The hub is the hollow shaft of an encoder. It slides on a motor's rear stub, is locked there, and turns the code disc at up to 1,000 rpm. Distances are from the motor's rear face.

- Stub: 7.98 mm diameter, reaching 20 mm.
- Two bearings, 10 x 19 x 5 mm, bonded on the hub, at 7.6 to 12.6 mm and 14.6 to 19.6 mm. Their inner rings are 12.9 mm across. The hub enters them from the motor's side.
- A disc carrier with a 10 mm bore is bonded on from 19.6 to 23.5 mm.
- The encoder's fixed parts begin at 5.2 mm, with a clear bore of 19 mm, which a snap ring narrows to 16.1 mm from 6.5 mm on. The lock must be worked from the side, in front of them, and released for service.
- A spring plate keeps the fixed parts from turning, but lets them follow the stub. Its two wings reach forward to the motor, and its screw heads also stand in front of 5.2 mm, all at least 11.5 mm from the axis. A key passes between them.
- Drag is below 0.01 N m, but slip of any size loses the position.
- 20,000 a year.

Between an 8 mm stub and 10 mm bearings only 1 mm of wall is left, too little for any thread. The lock therefore goes in front of the bearings, in a collar 16 mm across and 5.5 mm long. Two M3 set screws at 90° to each other press the stub against the far side of the bore. Each has 4 mm of thread. They sit 2.8 mm from the hub's front end, in the open gap where a key reaches them.

The hub is turned in stainless 303. Bore and journal come from one chucking, because any error between them swings the whole encoder on its spring plate at every turn. The disc itself still runs true to the bearings, which share its journal. The bore is 8 mm, 0.02 mm over the stub. The journal is 9.98 mm, so bearings and carrier slide on and leave room for the bond.

A 12 mm shoulder stops the first bearing. It is smaller than the 12.9 mm inner ring, and so touches nothing that stands still. The hub is 23 mm long and starts 0.5 mm clear of the motor.

The model, in build123d:

```python
"""Hub. z = 0 is its front end, 0.5 mm behind the motor's rear face, and z points to the rear.

BODY_L is the motor's length: HUB_AT, BASE_AT, CARRIER_AT and the bearings' stations count from the motor's front face.
"""

from build123d import *

CAP_L = 11
SHEET, STATOR_SHEETS = 0.5, 108
STACK = SHEET * STATOR_SHEETS
STACK_END = CAP_L + STACK
BODY_L = STACK_END + CAP_L
STUB_D = 8
GLUE_PLAY = 0.02
LEAD_IN = 0.3
PLATE_OFFSET = 5.5
BASE_AT = BODY_L + PLATE_OFFSET
HUB_BEARING = (10, 19, 5, 12.9)  # 6800
HUB_JOURNAL_D = HUB_BEARING[0] - GLUE_PLAY
CLIP_AT = 1
CLIP_GROOVE_W = 1.1
SPACER_L = 2
SEAT_FROM = CLIP_AT + CLIP_GROOVE_W
SEAT_TO = SEAT_FROM + 2 * HUB_BEARING[2] + SPACER_L
HUB_BEARING_STATIONS = (BASE_AT + SEAT_FROM, BASE_AT + SEAT_TO - HUB_BEARING[2])
HUB_AT, COLLAR_D, COLLAR_L, SHOULDER_D = BODY_L + 0.5, 16, 5.5, 12
SET_SCREW_Z = 2.8
SET_SCREW_ANGLES = (95, 5)
CARRIER_AT = BASE_AT + SEAT_TO
CARRIER_SEAT = 2.9
DISC_T = 1
CARRIER_L = CARRIER_SEAT + DISC_T
HUB_L = CARRIER_AT + CARRIER_L - HUB_AT


def half_section(corners):
    """Half a section (r, z, and a radius if the corner is round), ready to revolve about z."""
    with BuildSketch(Plane.XZ) as face:
        Polygon(*[c[:2] for c in corners], align=None)
        for r, z, radius in (c for c in corners if len(c) > 2):
            fillet(face.vertices().sort_by_distance((r, z, 0))[0], radius)
    return face.sketch


bore, collar, shoulder, r, c = STUB_D / 2, COLLAR_D / 2, SHOULDER_D / 2, HUB_JOURNAL_D / 2, LEAD_IN
journal = HUB_BEARING_STATIONS[0] - HUB_AT
with BuildPart() as part:
    revolve(half_section([(bore, c), (bore + c, 0), (collar - c, 0), (collar, c), (collar, COLLAR_L - c), (collar - c, COLLAR_L), (shoulder, COLLAR_L), (shoulder, journal), (r, journal),
                          (r, HUB_L - c), (r - c, HUB_L), (bore, HUB_L)]), Axis.Z)
    with Locations([Rot(0, 0, a) * Pos(collar, 0, SET_SCREW_Z) * Rot(0, 90, 0) for a in SET_SCREW_ANGLES]):
        Hole(3 / 2, collar - 1)  # M3

result = part.part
```
